The driver of a tow tractor stands with his back to a steel wall and leans on it when the tractor pulls away or bumps over joints. He needs a cushion there that also keeps him centred in bends. It is carried by a flat steel board, 372 mm wide and 332 mm high with corners of 50 mm radius, whose middle is about 990 mm over the floor. In front of the board there are 427 mm to a knee pad, and the driver should keep at least 390 mm of that at the middle. Two shifts a day, 400 pads a year.

To keep a driver centred, the pad must be hollow across his back, and that shape can't be cut from flat sheet in one go. So it is foamed in a two-part mould.

The hollow is part of a cylinder of 600 mm radius with its axis upright. In the middle 32 mm of foam remain, which leaves 427 - 32 = 395 mm for the driver. Toward the sides it rises to about 54 mm and holds him when the tractor turns. The front rim is rounded by 20 mm, so no edge presses into his ribs.

The back is flat for gluing to the board. At 380 by 340 mm it overlaps the steel by 4 mm all round and covers its edge. The sides lean in by 8°, which lets the pad out of the mould.

The model, in build123d:

```python
"""Back pad. Dished for the driver's back.

The origin is the middle of the glued face; y points up, and z toward the driver.
"""

import math
from build123d import *

def sin(angle):
    return math.sin(math.radians(angle))


def tan(angle):
    return math.tan(math.radians(angle))


def oblong(u0, u1, v0, v1, radius=0):
    return [(u0, v0, radius), (u1, v0, radius), (u1, v1, radius), (u0, v1, radius)]


PAD_W = 380
PAD_H = 340
PAD_T = 56


def outline(points, plane=Plane.XY):
    """A face through (u, v) corners; a third number rounds that corner, or chamfers it if negative."""
    corners, ends = [Vector(p[0], p[1]) for p in points], []
    for k, (corner, point) in enumerate(zip(corners, points)):
        size = point[2] if len(point) > 2 else 0
        back, on = (corners[k - 1] - corner).normalized(), (corners[(k + 1) % len(corners)] - corner).normalized()
        half = back.get_angle(on) / 2
        leg = size / tan(half) if size > 0 else -size
        middle = corner + (back + on).normalized() * (size / sin(half) - size) if size > 0 else None
        ends.append((corner + back * leg, middle, corner + on * leg))
    edges = []
    for (start, middle, end), following in zip(ends, ends[1:] + ends[:1]):
        if (end - start).length > 1e-6:
            edges.append(Edge.make_line(start, end) if middle is None else Edge.make_three_point_arc(start, middle, end))
        if (following[0] - end).length > 1e-6:
            edges.append(Edge.make_line(end, following[0]))
    face = Face(Wire(edges))
    return plane.from_local_coords(face if face.normal_at().Z > 0 else -face)


def level(z):
    return Plane.XY.offset(z)


def spots(plane, points, flip=False):
    """Places on a plane, z along its normal."""
    return [plane.location * Pos(*p) * Rot(180 * flip, 0, 0) for p in points]


class Rod(BasePartObject):
    """A cylinder between two heights."""

    def __init__(self, diameter, z0, z1, mode=Mode.ADD):
        super().__init__(Solid.make_cylinder(diameter / 2, abs(z1 - z0), level(min(z0, z1))), mode=mode)


class Bore(Rod):
    """A flat-ended hole between two heights."""

    def __init__(self, diameter, z0, z1):
        super().__init__(diameter, z0, z1, Mode.SUBTRACT)


dish, taper = 600, 8
with BuildPart() as pad:
    plans = [outline(oblong(d - PAD_W / 2, PAD_W / 2 - d, d - PAD_H / 2, PAD_H / 2 - d, 54 - d), level(z)) for z in (0, PAD_T + 10) for d in [z * tan(taper)]]
    loft(plans, ruled=True)
    with Locations(spots(Plane.XZ, [(0, PAD_T - 24 + dish)])):
        Bore(2 * dish, -PAD_H, PAD_H)
    fillet(pad.faces().filter_by(lambda face: face.normal_at().Z > 0.9)[0].edges(), 20)

result = pad.part
```
